- Connects a camera head to the top of a robot's mast. It must come off for service and can't be allowed to twist.
- Mast: aluminium tube 60 × 3 mm, with an 8.5 mm hole through one side of its wall, 23 below its top end. Datum: its top end.
- The head's round foot, 108 across, sits 14 above the datum. Four M5 screws on an 84 circle, one of them in line with the mast's hole, come down through it and reach 9 below the foot.
- A connector with a 32 mm square flange stands in the mast's top. The neck is lowered over it, and its cables pass up into the head.
- Loads on the head: 200 N sideways at 107 above the datum, or 200 N at 184 from the mast's axis, twisting it.
- Outdoors, in full view.
- 60 a year.

The foot is round and so is the mast, so the neck is one turned piece of 6061, 108 mm across and 60 high, powder coated black.

A socket of 60.5 mm takes 46 mm of mast, which stops against a step. The opening above is 50 mm, because the connector's square flange measures up to 45 mm over its corners and has to pass.

The wall is almost 24 mm thick. That gives room for M8 set screws 20 mm long, sunk below the surface, and for the head's M5 threads, 12 mm deep on their 84 mm circle.

Three M8 holes lie halfway up the socket. Two screws clamp the mast. The third is 25 mm long and passes through its wall, so if the others loosen, the head can't lift off, and its 0.25 mm of play in the hole lets it turn by only half a degree each way. A 37 N m twist puts 1,230 N on it at 30 mm radius, which is 51 MPa on the mast's 3 mm wall.

CAD program (CadQuery, mm):

```python
"""Neck. Its lower end is at z = 0; the brief's datum, the mast's top end, is at z = 46."""

import math
import cadquery as cq

MAST_D = 60
NECK_D, NECK_Z, NECK_TOP, NECK_SOCKET, NECK_PCD = 108, 1106, 1166, 46, 84
THREADS = {3: (0.5, 2.5, 3.4), 4: (0.7, 3.3, 4.5), 5: (0.8, 4.2, 5.5), 6: (1, 5, 6.6), 8: (1.25, 6.8, 9), 10: (1.5, 8.5, 11), 12: (1.75, 10.2, 13), 16: (2, 14, 16.3)}


def sin(angle):
    return math.sin(math.radians(angle))


def cos(angle):
    return math.cos(math.radians(angle))


def revolved(*points):
    """A turned shape from its half section (r, z)."""
    return cq.Workplane("XZ").polyline(points).close().revolve(360, (0, 0), (0, 1))


def tapped_hole(m, deep):
    """The room of a blind thread, down from z = 0, with the tap drill's run-out and point."""
    pitch, core, _ = THREADS[m]
    return revolved((0, 0), (m / 2, 0), (m / 2, -deep), (core / 2, -deep), (core / 2, -deep - 3 * pitch), (0, -deep - 3 * pitch - 0.3 * core))


def ring(d, count=4, start=45):
    return [(d / 2 * cos(start + k * 360 / count), d / 2 * sin(start + k * 360 / count)) for k in range(count)]


NECK_H = NECK_TOP - NECK_Z
NECK_GRUBS = (45, 135, 90)  # two clamp the mast, the last passes through its wall
NECK_BOLTS = ring(NECK_PCD, start=0)

bore = MAST_D / 2 + 0.25
neck = revolved(
    (bore, 1), (bore + 1, 0),
    (NECK_D / 2 - 4, 0), (NECK_D / 2, 4),
    (NECK_D / 2, NECK_H - 0.8), (NECK_D / 2 - 0.8, NECK_H),
    (25.5, NECK_H), (25, NECK_H - 0.5),
    (25, NECK_SOCKET), (bore, NECK_SOCKET),
)
for x, y in NECK_BOLTS:
    neck = neck.cut(tapped_hole(5, 12).translate((x, y, NECK_H)))
for a in NECK_GRUBS:  # M8 set screws
    plane = cq.Plane(origin=(0, 0, NECK_SOCKET / 2), xDir=(0, 0, 1), normal=(cos(a), sin(a), 0))
    neck = neck.cut(cq.Workplane(plane).circle(4).extrude(NECK_D))

result = neck
```
